A small flying rover carries its battery in a bay under the floor. This part is the shelf that the pack lies on. Two are needed a year.

Measured from the middle of the bay:

- The pack is 140 x 50 x 42 mm and weighs 620 g. It slides in lengthwise.
- The bay's side walls are 72 mm apart.
- Two cross beams, 14 mm wide, carry the shelf. They are centred 71.5 mm fore and aft. Each takes two 2.9 mm screws from above, at 68 mm lengthwise and 30 mm to either side.
- From the beams' tops to the floor above is 47 mm, for shelf, pack and straps.
- Two straps, 20 mm wide and 1.2 mm thick, go round pack and shelf, 28 mm fore and aft.
- When a safety tether catches the robot, the pack presses down with 50 N.
- Keep it light.

Height decides the thickness. The pack takes 42 of the 47 mm and the strap 1.2, which leaves 3.8. A 2 mm plate leaves 1.8 mm of play.

So thin a plate can do the job, although it bends. The pack is 140 mm long and the beams' inner faces are 129 mm apart, so its ends lie over the beams. But the 50 N is spread along the pack, and its soft cells are no beam to count on, so the plate must be able to carry it alone. That makes 50 x 129 / 8 = 806 N mm. Beside a window and two slots 30.4 mm of width is left, with a section modulus of 20.3 mm³, so the stress is 40 MPa; phenolic laminate breaks in bending at about 100. With a modulus of 7 GPa the plate would sag 10 mm at most, into free room below, and less by what the pack's own stiffness takes. The pack bends with it, and bent lithium cells can short inside and burn. So after each catch the pack is taken out and looked over, and one that is bent, dented or swollen is not used again. The plate also locates the pack and anchors the straps.

I rout it from phenolic laminate, 146 x 71.6 mm, with 0.2 mm of play to each wall. Four slots, 3.6 mm wide with a straight run of 20 mm, take the straps right at the pack's sides, so these also hold it sideways. The screw heads sit 30 mm out, clear of the pack's 25. Three windows with 6 mm corners save weight and leave a strip of at least 6 mm beside the slots.

The part in CadQuery (millimetres):

```python
"""Battery tray."""

import cadquery as cq

PLATE = 2
CLEAR = 3.2
KEEL_Y = 36
KNEE_X = 75
BEAM_OFF = 3.5
BEAM_SCREW_Y = 30
LOWER_BEAM_X = KNEE_X - BEAM_OFF  # the cross beams' centres, fore and aft of the bay's middle
TRAY_L = 146
BATTERY = (140, 50, 42)
STRAP_X = 28
STRAP_W = 20


def mirrored(points):
    """The points and their reflections about both axes."""
    return sorted({(sx * x, sy * y) for x, y in points for sx in (-1, 1) for sy in (-1, 1)})


def windows(*spans, radius=2.5):
    """Rounded windows, each from x0 to x1 and y0 to y1."""
    cutters = cq.Workplane("XY")
    for x0, x1, y0, y1 in spans:
        cutters = cutters.add(
            cq.Workplane("XY")
            .center((x0 + x1) / 2, (y0 + y1) / 2)
            .rect(abs(x1 - x0), abs(y1 - y0))
            .extrude(PLATE)
            .edges("|Z")
            .fillet(radius)
        )
    return cutters.combine()


tray = (
    cq.Workplane("XY")
    .rect(TRAY_L, 2 * KEEL_Y - 0.4)
    .extrude(PLATE)
    .edges("|Z")
    .fillet(4)
    .faces(">Z")
    .workplane(origin=(0, 0, 0))
    .pushPoints(mirrored([(LOWER_BEAM_X - BEAM_OFF, BEAM_SCREW_Y)]))
    .hole(CLEAR)
    .faces(">Z")
    .workplane(origin=(0, 0, 0))
    .pushPoints(mirrored([(STRAP_X, BATTERY[1] / 2)]))
    .slot2D(STRAP_W + 3.6, 3.6)
    .cutThruAll()
    .cut(windows((-12, 12, -17, 17), (-58, -20, -17, 17), (20, 58, -17, 17), radius=6))
)

result = tray
```
